- The rotating half of a helicopter's swashplate: it tilts on a ball joint and passes servo movement to the blade links at 1,350 rpm.
- Datum: the tilt centre, on the 15 mm mast's axis.
- Ball joint: its outer race, 30 mm across and 10 mm high, is centred on the datum and goes in from above.
- Below: a ball bearing, 35 bore x 47 x 7, from 16 to 9 mm under the datum, fitted from below. It must be held both ways.
- Four link balls stand at 90 degrees in the datum plane, centres 30 mm out. Each has a flat foot 25 mm from the axis and an M3 screw.
- Tilt: 9 degrees any way, clear of the mast.
- Load: with the servos stalled, 525 N along the axis, taken by two opposite links.
- Outdoors; 150 a year.

Two bearing seats must run true to each other, so this is a lathe part, in 7075 for strength at low mass.

The upper flange is 53 mm across, with four milled flats 25 mm from the axis where the link balls stand. Its bore of 29.96 presses on the ball joint's race, and a lip of 27 mm bore under it stops the race going through.

Below, the neck is 34.97 mm, which leaves 0.03 mm for retaining compound in the 35 mm bearing. A 37.5 mm shoulder holds the bearing from above and a snap ring in a 34 mm groove from below. At 525 N the groove's side sees 10 MPa.

At 9 degrees the lower end, 19.5 mm down, swings 3 mm. Its 29 mm bore leaves 7 mm round the mast. The M3 holes stop short of the ball joint's seat. The ring is anodised.

CAD program (FreeCAD, mm):

```python
"""Swash turning ring."""

import math
import FreeCAD as App
import Part
from FreeCAD import Vector

PITCH = {3: 0.5, 4: 0.7, 5: 0.8, 6: 1.0}  # ISO 261, coarse


def tapped(at, along, size, length):
    start = at - along * 0.5
    core = Part.makeCylinder((size - PITCH[size]) / 2, length + 3 * PITCH[size] + 0.5, start, along)
    thread = Part.makeCylinder(size / 2, length + 0.5, start, along)
    return core.fuse(thread)


def polar(radius, angle):
    return Vector(radius * math.cos(math.radians(angle)), radius * math.sin(math.radians(angle)), 0)


B6807 = (35, 47, 7)
BOND = 0.03
SW35 = (34, 38.2, 0.8)
PLAY = 0.1
BALL_HALF = 5
TURNING_R = 30
SWASH_FOOT = -16  # underside of the 35 x 47 x 7 bearing, which lies between the shoulder and the snap ring
SWASH_GROOVE = SWASH_FOOT - SW35[2] - PLAY
EDGE = 0.3
OUTER = [(B6807[0] - BOND, -19.5, SWASH_GROOVE), (SW35[0], SWASH_GROOVE, SWASH_FOOT), (B6807[0] - BOND, SWASH_FOOT, -9), (37.5, -9, -5), (53, -5, 5)]
INNER = [(29, -19.5, -9), (27, -9, -5), (29.96, -5, 5)]  # seat of a GEG15 spherical bearing
TURNING_RING_HOLES = [tapped(polar(TURNING_R - BALL_HALF, 90 * k), polar(-1, 90 * k), 3, 6.8) for k in range(4)]


def contour(steps, edge):
    """(radius, z) along a turned outside; along a bore, with a negative edge."""
    points = [(d / 2, z) for d, z0, z1 in steps for z in (z0, z1)]
    (r0, z0), (r1, z1) = points[0], points[-1]
    return [(r0 - edge, z0), (r0, z0 + abs(edge)), *points[1:-1], (r1, z1 - abs(edge)), (r1 - edge, z1)]


def half_section(outer, inner, edge):
    points = [Vector(r, 0, z) for r, z in contour(outer, edge) + contour(inner, -edge)[::-1]]
    return Part.Face(Part.makePolygon(points + points[:1]))


ring = half_section(OUTER, INNER, EDGE).revolve(Vector(0, 0, 0), Vector(0, 0, 1), 360)
side = 2 * (TURNING_R - BALL_HALF)
ring = ring.common(Part.makeBox(side, side, 40, Vector(-side / 2, -side / 2, -20)))
for hole in TURNING_RING_HOLES:
    ring = ring.cut(hole)

result = ring.removeSplitter()
Part.show(result)
```
